The output shaft of an impact wrench needs a plain bearing in the nose. The shaft's journal is 19.96 mm in diameter; it turns at up to 2,600 rpm and is shaken by about 2,700 rotary blows a minute, whose side forces largely cancel. The user can lean on it sideways with up to 300 N.

The bearing goes from behind into a 28.0 mm seat in an aluminium case, 24.2 mm deep, whose mouth has a lead-in. A front wall closes the seat except for a 20.7 mm hole. Behind the bearing lies a hardened washer, 21.2 x 36 x 2 mm, which takes forward thrust.

An O-ring of 20 x 1.5 mm must seal the journal right behind that front wall. Grease is packed once, at the factory, and has to last. We build 60,000 a year.

Greased once and hammered for life, this bearing should carry its own oil, so I use porous sintered bronze, pressed, sintered and turned to size with a sharp tool, which keeps the pores open. It needs only a plain sleeve, which suits the press.

The bore is 20.06 mm, 0.1 mm over the journal. The outside is 28.07 mm, a press of 0.07 mm in the aluminium seat. That closes the bore by about 0.03 mm, so the journal runs with some 0.07 mm of clearance. At 24.5 mm long it stands 0.3 mm out of the seat, so the washer bears on its end and not on the case, and the user's lean is spread over more than one shaft diameter.

The front end has a recess 2.1 mm deep and 22.8 mm across at its mouth. It leaves about 1.35 mm beside the journal for the 1.5 mm O-ring, a squeeze of a tenth, and the case's front wall keeps the ring in. The outer front edge is chamfered 0.4 mm over 1.5 mm, because that end enters the seat first.

The model, in FreeCAD:

```python
"""Anvil bush."""

import FreeCAD as App
import Part
from FreeCAD import Vector

BUSH_L = 24.5
BUSH_R = 14
BUSH_BORE = 20.06
BUSH_PRESS = 0.07
BUSH_LEAD = (0.4, 1.5)  # depth and length of the lead-in on bush and seat

bore = BUSH_BORE / 2
outside = BUSH_R + BUSH_PRESS / 2
depth, length = BUSH_LEAD

# An outline (r, z) revolved about Z.
outline = [
    (11.42, 0),
    (outside - depth, 0),
    (outside, length),
    (outside, BUSH_L),
    (bore, BUSH_L),
    (bore, 2.1),
    (11.22, 2.1),  # seat of the O-ring, which it squeezes by a tenth
]
points = [Vector(r, 0, z) for r, z in outline]
profile = Part.Face(Part.makePolygon(points + points[:1]))
bush = profile.revolve(Vector(0, 0, 0), Vector(0, 0, 1), 360)

result = bush
Part.show(result)
```
